This is the outer half of the left track frame on a 2 t crawler base. It works in mud. Distances run rearward from the middle roller, up from the floor and outward from the track's middle.

- Meets the inner half edge to edge at the track's middle, top faces flush at 280.
- Three roller shafts: at -220, 0 and 220, 111 high, ends 69.7 out, each held by an M14 bolt from outside.
- Roller seat: 6 thick, 560 long, from 100 to 145 high, welded to the wall's inner face. A flat on each shaft bears up against it, so the upward load does not hang on the bolts.
- Idler: 280 diameter, 60 wide over its rim, axle at -504 and 186 high. It retreats 70; 20 of that is with a taut track round it, inner face at radius 140.
- Two cross plates with 30 wide tenons through the top: 20 thick from -58, 8 thick from 154.
- End plate: front face at 302.
- Grease valve at -76, 214 high, reached by a socket for its 19 hexagon, 30 in outside diameter. Its round cover has two M8 screws 84 apart, centred at -92 and 216 high.
- Load: 14.5 kN up at one shaft end, with 8.3 kN sideways.
- 200 a year.

A top and a wall at right angles call for one laser blank with a single bend: 8 mm S355MC, inside radius 10. The wall's inner face stands 70 from the track's middle, which leaves the shafts 0.3 mm at each end.

The idler rises above the top face, so the top is slotted. The slot is 36 mm wide in this half, 6 more than the rim, and ends at -320. That leaves 3.5 mm behind the wheel when it is right back. The nose is cut back above and below, and its furthest corner keeps 19 mm to the taut track at full recoil.

Notches with 0.4 mm of play locate the two tenons for welding. The roller bolts get 15 mm holes. A 64 x 44 opening lets the socket onto the grease valve, and the 8 mm wall is thick enough to take the cover's M8 threads directly.

The part in CadQuery (millimetres):

```python
"""Left outer channel."""

import math
import cadquery as cq

CLEAR_HOLE = {8: 9, 10: 11, 12: 13.5, 14: 15}
TRACK_T = 46
WALL, BEND_R = 8, 10
WELD_PLAY = 0.4
CHANNEL_W, CHANNEL_TOP, CHANNEL_FOOT = 156, 280, 95
WALL_U, INSIDE_U = CHANNEL_W / 2, CHANNEL_W / 2 - WALL
NOSE_X, NOSE_TOP_X, NOSE_FOOT_X, NOSE_Z, REAR_X = -578, -552, -510, 156, 302
IDLER_SLOT_W, IDLER_SLOT_X, IDLER_SLOT_R = 72, -320, 15
BEAM = 100
BEAMS_X = (-296, 204)
ACCESS_X = -92
ACCESS_Z = 216
ACCESS_SCREWS = 84
OPENING_L, OPENING_H = 64, 44
COVER_BOLT = 8
CHANNEL_RIB_X = BEAMS_X[1] - BEAM / 2
TENON_W = 30
ROLLER_D = 130
ROLLER_Z = TRACK_T + ROLLER_D / 2
ROLLERS_X = [220 * k for k in (-1, 0, 1)]
ROLLER_BOLT = 14
TAKE_BACK = 50
YOKE_X = -358
YOKE_T = 15
SPRING_L = 192
SEAT_T = 10
SEAT_X = YOKE_X + YOKE_T + SPRING_L
CYLINDER_X = SEAT_X + SEAT_T
HEAD_L = 33
BULKHEAD_X = CYLINDER_X + TAKE_BACK + HEAD_L
BULKHEAD_T = 20
TENONS = [(BULKHEAD_X, BULKHEAD_T), (CHANNEL_RIB_X, WALL)]


def polar(radius, degrees):
    return radius * math.cos(math.radians(degrees)), radius * math.sin(math.radians(degrees))


def nose_corner():
    """What the slanted cut of the blank takes off the nose, where it runs through a bend."""
    centre = cq.Vector(0, INSIDE_U - BEND_R, CHANNEL_TOP - WALL - BEND_R)
    sections = []
    for k in range(7):
        x, near, far = NOSE_X + (NOSE_TOP_X - NOSE_X) * k / 6, BEND_R - 1, BEND_R + WALL + 1
        corners = [(NOSE_X - 5, near), (x, near), (x, far), (NOSE_X - 5, far)]
        points = [centre + cq.Vector(along, *polar(radius, 90 * k / 6)) for along, radius in corners]
        sections.append(cq.Wire.makePolygon(points, close=True))
    return cq.Workplane(obj=cq.Solid.makeLoft(sections))


def channel_half():
    """Half the top of a side channel, and its wall on +y."""
    # The U is deeper than the brake can fold: two halves are butt-welded along the top, from both sides, and the seam is ground flush
    outer_r = BEND_R + WALL
    half = (
        cq.Workplane("YZ", origin=(NOSE_X, 0, 0))
        .moveTo(0, CHANNEL_TOP)
        .lineTo(0, CHANNEL_TOP - WALL)
        .lineTo(INSIDE_U - BEND_R, CHANNEL_TOP - WALL)
        .tangentArcPoint((BEND_R, -BEND_R))
        .lineTo(INSIDE_U, CHANNEL_FOOT)
        .lineTo(WALL_U, CHANNEL_FOOT)
        .lineTo(WALL_U, CHANNEL_TOP - outer_r)
        .tangentArcPoint((-outer_r, outer_r))
        .close()
        .extrude(REAR_X - NOSE_X)
    )
    # wall: nose cut back underneath, holes for the roller bolts
    nose_foot = (
        cq.Workplane("XZ")
        .polyline([(NOSE_X, CHANNEL_FOOT), (NOSE_FOOT_X, CHANNEL_FOOT), (NOSE_X, NOSE_Z)])
        .close()
        .extrude(-WALL_U)
    )
    roller_holes = (
        cq.Workplane("XZ")
        .pushPoints([(x, ROLLER_Z) for x in ROLLERS_X])
        .circle(CLEAR_HOLE[ROLLER_BOLT] / 2)
        .extrude(-WALL_U)
    )
    half = half.cut(nose_foot).cut(roller_holes)
    # top: cut back at the front, slotted for the idler, notched for the tenons of bulkhead and rib
    top = cq.Workplane("XY", origin=(0, 0, CHANNEL_TOP))
    nose_top = (
        top.center(NOSE_X, 0)
        .rect(2 * (NOSE_TOP_X - NOSE_X), 2 * (INSIDE_U - BEND_R))
        .extrude(-WALL)
    )
    idler_slot = (
        top.center(NOSE_X, 0)
        .rect(2 * (IDLER_SLOT_X - NOSE_X), IDLER_SLOT_W)
        .extrude(-WALL)
        .edges("|Z")
        .fillet(IDLER_SLOT_R)
    )
    half = half.cut(nose_corner()).cut(nose_top).cut(idler_slot)
    for x, thickness in TENONS:
        notch = (
            top.center(x + thickness / 2, 0)
            .rect(thickness + WELD_PLAY, TENON_W + WELD_PLAY)
            .extrude(-WALL)
        )
        half = half.cut(notch)
    return half


def make_right_outer_channel():
    # the way to the grease valve, and its cover's threads
    access = (
        cq.Workplane("XZ", origin=(ACCESS_X, 0, ACCESS_Z))
        .slot2D(OPENING_L, OPENING_H)
        .rarray(ACCESS_SCREWS, 1, 2, 1)
        .circle(COVER_BOLT / 2)
        .extrude(-WALL_U)
    )
    return channel_half().cut(access)


result = make_right_outer_channel().mirror("XZ")
```
